The top cover of a pool robot swings open 95° for emptying. I need the fixed half of its right hinge, fitted by hand without tools.

It stands on a tray 2.5 mm thick with a slot 12 mm long fore and aft and 16.3 mm wide. From the slot's centre and the tray's top face, the hinge axis lies 12 mm aft and 11 mm up, and runs across the robot. The cover's lug occupies 8.3 to 14.3 mm inboard of the slot's centre. Its eye is 5.4 mm across and is slipped on sideways, from the inboard side of this part.

Design for a careless tug of 50 N upward. Chlorinated water, no grease. 60,000 a year.

Snap legs and a bearing pin in one piece call for acetal: springy, slippery and steady in water.

The pin is 5 mm across, 0.2 mm a side inside the eye, and stands 7.3 mm out of the block, so it passes right through the lug. Under 50 N at the lug's middle it bends with 50 × 3.3 / 12.3 = 13 MPa, well within acetal.

The block is 16 mm wide and bridges the slot. Its foot reaches aft to within 2 mm of the pin's axis, so a hand on the cover presses it onto the tray.

Two legs, 1.6 mm thick, go down through the slot and catch under the tray with flat barbs. Each must bend 0.8 mm over 9 mm of free length: 1.5 × 1.6 × 0.8 / 9² = 2.4% strain, fine for a few fittings. Their hold at 50 N is to be tested.

Every outline lies across the pin's axis. The mould opens along it, and the barbs need no slide.

The model, in FreeCAD:

```python
"""Right hinge, drawn in its place in the robot: x runs aft, y to the robot's right, z up. The slot's centre, on the tray's top face, is at (133, 67.3, 228.5)."""

import math
import FreeCAD as App
import Part
from FreeCAD import Vector

WALL = 2.5
FINE_DRAFT = 0.6
SIDES = (1, -1)
HINGE_X = 145
HINGE_Y = 56
HINGE_Z = 239.5
HINGE_PIN = 5
TRAY_Z = 226


def slope(degrees):
    return math.tan(math.radians(degrees))


def rect(u0, u1, v0, v1):
    return [(u0, v0), (u1, v0), (u1, v1), (u0, v1)]


def sketch(corners, level, grow=0):
    """A wire across y through corners (x, z) or (x, z, radius), offset outward by grow."""
    points = [Vector(c[0], c[1], 0) for c in corners]
    hand = math.copysign(1, sum(a.cross(b).z for a, b in zip(points, points[1:] + points[:1])))
    bends = []
    for k, corner in enumerate(corners):
        a = (points[k] - points[k - 1]).normalize()
        b = (points[(k + 1) % len(points)] - points[k]).normalize()
        turn = math.atan2(a.cross(b).z, a.dot(b)) * hand
        tip = points[k] + Vector(a.y + b.y, -a.x - b.x, 0) * (hand * grow / (1 + a.dot(b)))
        r = corner[2] + grow * math.copysign(1, turn) if corner[2:] else 0
        run = r * math.tan(abs(turn) / 2)
        bend = [tip - a * run, tip + (b - a).normalize() * (math.hypot(r, run) - r), tip + b * run] if r else [tip]
        bends.append([Vector(p.x, level, p.y) for p in bend])
    edges = []
    for bend, following in zip(bends, bends[1:] + bends[:1]):
        if len(bend) == 3:
            edges.append(Part.Arc(*bend).toShape())
        if (bend[-1] - following[0]).Length > 1e-6:
            edges.append(Part.LineSegment(bend[-1], following[0]).toShape())
    return Part.Wire(edges)


def prism(corners, start, end, draft):
    """A sketch extruded along y from start to end, its sides leaning in by the draft."""
    inset = abs(end - start) * slope(draft)
    return Part.makeLoft([sketch(corners, start), sketch(corners, end, -inset)], True, True)


HINGE_BLOCK_Y, HINGE_BLOCK_WIDTH, HINGE_LUG_WIDTH, HINGE_SLOT_X, SNAP_SLOT = HINGE_Y + 3.3, 16, 6, 133, 12


def snap_foot(outline, x, y0, y1):
    """A bridge that stands on the tray, with two barbed legs that pass through a slot at x."""
    foot, edge = TRAY_Z + WALL, SNAP_SLOT / 2
    leg = [(edge - 1.7, foot + 7.5), (edge - 0.1, foot + 7.5), (edge - 0.1, TRAY_Z), (edge + 0.8, TRAY_Z), (edge - 0.7, TRAY_Z - 3), (edge - 1.7, TRAY_Z - 3)]
    bridge = prism(outline, y0, y1, FINE_DRAFT).cut(prism(rect(x - edge - 1.2, x + edge + 1.2, foot - 1, foot + 6.5), y0, y1, -FINE_DRAFT))
    return bridge.fuse([prism([(x + u * s, z) for u, z in leg], y0, y1, FINE_DRAFT) for s in SIDES])


def make_right_hinge():
    x, foot, r = HINGE_SLOT_X, TRAY_Z + WALL, HINGE_PIN / 2 + 0.2
    arm = [(x - 9.5, foot), (HINGE_X - 2, foot), (HINGE_X - 0.6, HINGE_Z - 5), (HINGE_X + r, HINGE_Z - 1.5, 2), (HINGE_X + r, HINGE_Z + r, r - 0.1), (HINGE_X - r, HINGE_Z + r, r - 0.1), (HINGE_X - r, foot + 9, 1), (x - 9.5, foot + 9, 2)]
    hinge = snap_foot(arm, x, HINGE_BLOCK_Y, HINGE_BLOCK_Y + HINGE_BLOCK_WIDTH)
    pin_end = HINGE_Y - HINGE_LUG_WIDTH / 2 - 1
    length = HINGE_BLOCK_Y - pin_end
    pin = Part.makeCone(HINGE_PIN / 2, HINGE_PIN / 2 - length * slope(FINE_DRAFT), length, Vector(HINGE_X, HINGE_BLOCK_Y, HINGE_Z), Vector(0, -1, 0))
    hinge = hinge.fuse(pin).removeSplitter().Solids[0]
    return hinge.makeChamfer(0.4, [e for e in hinge.Edges if abs(e.CenterOfMass.y - pin_end) < 0.01])


result = make_right_hinge()
Part.show(result)
```
